- Low flap in the right flank of a robot scrubber. Opened by 100° without tools, it gives access to a disc brush.
- Measures in mm: outward from the centre line, ahead of the axle, above the floor.
- Hinge: a fixed upright pin, 3 in diameter, 311.5 out and 58 ahead, free between ears at heights 70.4 and 116.6.
- Catch: an upright steel face 261.5 out, 130 ahead, at height 172–190.
- Front neighbour: the bumper, ending on a line from 200 out, 213 ahead to 360 out, 297 ahead. Its rubber edge stands 10 proud at height 45–56. Rear neighbour: a side shell from 80 ahead, notched for the hinge back to 49 ahead at height 71–116.
- The base is rounded, 320 in half width. Inside, the brush deck reaches 247 out.
- A lidar looks round the robot at height 152–190; leave its view sideways open.
- Shells begin at height 190. Wet floor, kicks; 3,000 a year.

The flap has to carry the lidar's slot past the brush, so it isn't a flat panel. An outer skirt rises to 152 mm, a shelf leads inward, and a second wall, about 270 mm out, forms the slot's back up to 189 mm.

That stepped section can be moulded in a tool that opens upward. The hinge bore runs the same way, and is cored without a slide: 4 mm wide at the bottom, tapering to 3.2 mm at the top, where it guides the pin. The knuckle is 43 mm tall, but the pin has 1 mm of play at its foot. So the flap can tilt by 0.8°. It can also sink by 1 mm, until the knuckle rests on the lower edge of the side shell's notch. Together they let its front edge, some 180 mm ahead of the notch, droop by about 3.5 mm, out of line with the bumper. To hold this to 2 mm, core the bore thinner and drill it out to 3.2 mm throughout.

A magnet, 10 × 3 mm, is glued to a small flat behind the slot and meets the steel face, so there is no latch to break. Gaps of about 2 mm separate the flap from bumper and side shell. At the foot a moulded lip stands 8 mm out and carries on the line of the rubber edge.

ABS, coloured through and about 3.5 mm thick, takes kicks without showing them. The gate hides in the slot.

CAD program (FreeCAD, mm):

```python
"""Service cover right."""

import math
import FreeCAD as App
import Part
from FreeCAD import Vector

CHASSIS_Z = 194
WAIST_Y = -65  # the widest line
WALL = 3.5
SHELL_Z = 190  # lower edge of the shells, over the lidar slot
SKIRT_EDGE = [(-80, 190), (-80, 50), (62, 50, 20), (98, 112, 60), (160, 156, 60), (400, 156)]  # y, z
BASE, BASE_FULL = (320, -440, 297), (2.45, 2.15)
BUMPER = [(45, -3), (63, 0), (118, 4), (146, 16), (152, 26)]
LIP = [(45, -8), (56, -7.5)]
LINER, LINER_FULL = (270, -338, 200), (3, 3)  # the back of the lidar slot
COVER_SEAM = [(200, -213), (360, -297)]  # x, y
COVER_PIN = (311.5, -58)
COVER_TAB = (72, 115)
CATCH = (264.5, -130, 180)  # the pad for a cover's magnet


def outline(points):
    """A closed wire through the points."""
    return Part.makePolygon([*points, points[0]])


def oblong(u0, u1, v0, v1, radius=0):
    """A level rectangle; the radius rounds its corner at (u0, v0)."""
    if not radius:
        return outline([Vector(u0, v0, 0), Vector(u1, v0, 0), Vector(u1, v1, 0), Vector(u0, v1, 0)])
    k = radius * (1 - math.sqrt(0.5))
    start, end = Vector(u0 + radius, v0, 0), Vector(u0, v0 + radius, 0)
    corners = [start, Vector(u1, v0, 0), Vector(u1, v1, 0), Vector(u0, v1, 0), end]
    edges = [Part.LineSegment(a, b).toShape() for a, b in zip(corners, corners[1:])]
    edges.append(Part.Arc(end, Vector(u0 + k, v0 + k, 0), start).toShape())
    return Part.Wire(edges)


def girth(z, half, front, rear, inset, full):
    """A level section of the body."""
    points = []
    for k in range(24):
        s, c = math.sin(k * math.pi / 12), math.cos(k * math.pi / 12)
        n = full[c > 0]
        r = (abs(s) ** n + abs(c) ** n) ** (-1 / n)
        reach = (rear - WAIST_Y if c > 0 else WAIST_Y - front) - inset
        points.append(Vector(-(half - inset) * r * s, WAIST_Y + reach * r * c, z))
    curve = Part.BSplineCurve()
    curve.interpolate(Points=points, PeriodicFlag=True, Parameters=[float(k) for k in range(25)])
    return Part.Wire([curve.toShape()])


def window(z, shape, depth, draft):
    """A solid that widens upward from z; shape gives the outline, grown by so much."""
    low = shape(0).translated(Vector(0, 0, z))
    high = shape(depth * math.tan(math.radians(draft))).translated(Vector(0, 0, z + depth))
    return Part.makeLoft([low, high], True, True)


def base_skirt(wall):
    rows = LIP + BUMPER[1:]
    return Part.makeLoft([girth(z - wall * (1 if z > 150 else 0.4), *BASE, inset + wall, BASE_FULL) for z, inset in rows], True, True)


def liner(wall, top):
    return Part.makeLoft([girth(140 - wall, *LINER, wall - 1.5, LINER_FULL), girth(top, *LINER, wall, LINER_FULL)], True, True)


def base_ring():
    """Skirt, shelf and the back of the lidar slot, with lip and knuckle."""
    (x, y), (low, high) = COVER_PIN, COVER_TAB
    boss = window(low, lambda g: oblong(x - 4 - g, x + 20, y - 4.5 - g, y + 20, 3), high - low, 0.8)
    ring = base_skirt(0).fuse(liner(0, CHASSIS_Z))
    ring = ring.cut(base_skirt(WALL).cut(boss))
    ring = ring.cut(liner(WALL, CHASSIS_Z - 3))
    return ring.cut(liner(28, CHASSIS_Z + 5))


def ahead_of_cover(shift):
    (x0, y0), (x1, y1) = COVER_SEAM
    corners = [(0, -500), (x1, -500), (x1, y1 + shift), (x0, y0 + shift), (0, y0 + shift)]
    return Part.Face(outline([Vector(x, y, 0) for x, y in corners])).extrude(Vector(0, 4, 300))


def make_service_cover_left():
    (pin_x, pin_y), (low, high) = COVER_PIN, COVER_TAB
    edge, (x, y, z) = SKIRT_EDGE[0][0] - 2, CATCH
    cover = base_ring()
    cover = cover.fuse(window(z - 7, lambda g: oblong(x + 0.1 - g, x + 3, y - 7 - g, y + 7 + g), 20, 0.55))
    side = [(-400, 0), (edge - 0.8, 0), (edge, low), (pin_y + 4, low), (pin_y + 3.5, high), (edge, high), (edge - 0.8, SHELL_Z - 1), (-400, SHELL_Z - 1)]
    cover = cover.common(Part.Face(outline([Vector(200, v, w) for v, w in side])).extrude(Vector(150, 0, 0)))
    cover = cover.cut(ahead_of_cover(2))
    pin_end = 2 + (high - low) * math.tan(math.radians(-0.55))
    cover = cover.cut(Part.makeCone(2, pin_end, high - low, Vector(pin_x, pin_y, low)))
    return cover.removeSplitter()


piece = make_service_cover_left()

result = piece.mirror(Vector(0, 0, 0), Vector(1, 0, 0))
Part.show(result)
```
